This part closes one end of a submerged motor housing on a pool robot and carries the drive motor; 40,000 a year. On the shaft's axis, with x from the robot's middle, the housing's face is at x 121, with a 51 mm bore behind it, 5.3 mm deep to a shoulder that holds the O-ring against the water and 47.5 mm wide beyond, a 2.5 mm O-ring and four screws 22 mm off the axis each way. The 42 mm motor has a 25 mm spigot, 1.8 mm long, and four M4 holes on a 35 mm circle. Its 8 mm shaft needs two 8 × 22 × 7 mm lip seals, and a plain bush 10 mm outside near the pinion, which starts at x 154. A chassis slot 16.4 mm wide lies at x 140 to 143. The pinion, centred at x 159.5, pushes sideways with 190 N at 70 rpm. Depth is 4 m, in chlorinated water.

The pinion sits 38.5 mm out from the motor's face, so its side load would bend the shaft and open the seals. A neck therefore carries a bush right beside it, at x 146 to 153.5. By leverage about the motor's front bearing the bush takes about 250 N. At the neck's root, 16 mm outside and 10 mm inside, that gives 250 × 10.25/341 = 7.5 MPa, which is low for PBT-GF30. The neck also clears the chassis slot by 0.2 mm a side.

Behind the neck, a 27 mm housing holds both seals, and the motor's spigot backs them. A 4 mm plate takes the motor screws, with recesses for small O-rings under their heads. A 47 mm spigot carries the main O-ring.

The cap is injection moulded. The seats for seals and bush are then bored in line, because they must share one axis and be free of draft.

The model, in build123d:

```python
"""End cap."""

import math
from build123d import *

DRAFT, LEAST_DRAFT = 1.0, 0.6
CLEAR = 3.9
SEAT_STOCK = 0.4
MOTOR_X = 121
MOTOR_D = 42
MOTOR_PCD = 35
MOTOR_BOSS = 25
SHAFT_D = 8
MOUNT, SEAL, NOSE_D, NOSE_LONG = 4, (22, 7), 26.6, 18.5  # plate that a motor is screwed to; a seal's diameter and width; the seals' housing
SEAL_SEAT = 2
NECK_D, NECK_END, SHAFT_BUSH = 16, 152.5, (10, 15, 7.5)  # the end cap carries the shaft in a bush beside the pinion
CAP_SCREWS = [(sy * 22, sz * 22) for sy in (1, -1) for sz in (1, -1)]
SUBTRACT = Mode.SUBTRACT
X = Vector(1, 0, 0)
Y = Vector(0, 1, 0)


def tan(degrees):
    return math.tan(math.radians(degrees))


def polar(r, degrees, centre=(0, 0)):
    return centre[0] + r * math.cos(math.radians(degrees)), centre[1] + r * math.sin(math.radians(degrees))


def at_x(x):
    """Sketch plane with coordinates (y, z); it looks along +x."""
    return Plane((x, 0, 0), x_dir=Y, z_dir=X)


def face_on(plane, edges):
    face = Face(Wire(edges))
    return plane * (face if face.normal_at().Z > 0 else -face)


def sketch(plane, points):
    """A face through corners (u, v) or (u, v, radius)."""
    corners, edges, ends = [Vector(*p[:2]) for p in points], [], []
    for k, p in enumerate(corners):
        radius = points[k][2] if len(points[k]) > 2 else 0
        back, on = (corners[k - 1] - p).normalized(), (corners[(k + 1) % len(corners)] - p).normalized()
        half = math.radians(back.get_angle(on)) / 2
        ends.append((p + back * radius / math.tan(half), p + (back + on).normalized() * radius * (1 / math.sin(half) - 1),
                     p + on * radius / math.tan(half)) if radius else (p, None, p))
    for (a, middle, b), following in zip(ends, ends[1:] + ends[:1]):
        if middle is not None:
            edges.append(Edge.make_three_point_arc(a, middle, b))
        if (following[0] - b).length > 1e-6:
            edges.append(Edge.make_line(b, following[0]))
    return face_on(plane, edges)


def rect(u0, u1, v0, v1, r=0):
    (u0, u1), (v0, v1) = sorted((u0, u1)), sorted((v0, v1))
    return [(u0, v0, r), (u1, v0, r), (u1, v1, r), (u0, v1, r)]


def peg(start, way, length, d, draft=0):
    """A pin, boss or hole of diameter d at its start, narrowing by the draft."""
    plane = Plane(start, z_dir=way)
    return Solid.make_cone(d / 2, d / 2 - length * tan(draft), length, plane) if draft else Solid.make_cylinder(d / 2, length, plane)


def turned(profile):
    """Half a section in (x, radius), to revolve about x."""
    return sketch(Plane.XY, profile)


def seat_bore(start, way, d, depth, lead, cut=True):
    """A straight seat for a bush, seal or O-ring, with a lead-in of 20 degrees. One that is reamed or bored is moulded small, with draft."""
    hole = peg(start, way, depth, d) if cut else peg(start, way, depth, d - SEAT_STOCK, LEAST_DRAFT)
    return hole + peg(start, way, lead + 1, d + 2 * lead * tan(20), 20)


MOTOR_SCREWS = [polar(MOTOR_PCD / 2, 45 + 90 * k) for k in range(4)]
CAP_RING = 2.5
CAP_SPIGOT = 47
PORT_D = CAP_SPIGOT + 1.6 * CAP_RING
PORT_LEAD = 2


def motor_mount(plane, bored=True):
    """Holes for a motor that is screwed behind the plane: its spigot, which backs the two seals, their 22 H8 bore, the shaft, and four
    screws with O-rings under their heads."""
    at, way = plane.from_local_coords, plane.z_dir
    holes = [peg(at((0, 0, 0)), way, SEAL_SEAT, MOTOR_BOSS + 0.1), seat_bore(at((0, 0, SEAL_SEAT)), way, SEAL[0], 2 * SEAL[1], 1.2, bored),
             peg(at((0, 0, 0)), way, NOSE_LONG, SHAFT_D + 1)]
    return holes + [hole for p in MOTOR_SCREWS for hole in (peg(at((*p, 0)), way, MOUNT, 4.2), peg(at((*p, MOUNT)), -way, 0.8, 6.6))]


bored = True

r, step, nose = CAP_SPIGOT / 2, PORT_D / 2 - 0.1, MOTOR_X + NOSE_LONG
with BuildPart() as cap:
    extrude(sketch(at_x(MOTOR_X), rect(-28.5, 28.5, -28.5, 28.5, 6.5)), MOUNT, taper=DRAFT)
    add([peg((MOTOR_X + MOUNT, 0, 0), X, NOSE_LONG - MOUNT, NOSE_D + 0.2, 0.55), peg((nose, 0, 0), X, NECK_END - nose, NECK_D, 0.55)])
    revolve(turned([(MOTOR_X, step), (MOTOR_X - PORT_LEAD, step), (MOTOR_X - PORT_LEAD, r), (MOTOR_X - 8, r - 0.08), (MOTOR_X - 9, r - 0.6),
                    (MOTOR_X - 9, MOTOR_D / 2 + 0.3), (MOTOR_X, MOTOR_D / 2 + 0.2)]), Axis.X)
    add(motor_mount(at_x(MOTOR_X), bored) + [peg((MOTOR_X, y, z), X, MOUNT, CLEAR) for y, z in CAP_SCREWS], mode=SUBTRACT)
    add(seat_bore((NECK_END, 0, 0), -X, SHAFT_BUSH[0], NECK_END - nose + 4, 0.8, bored), mode=SUBTRACT)

result = cap.part
```
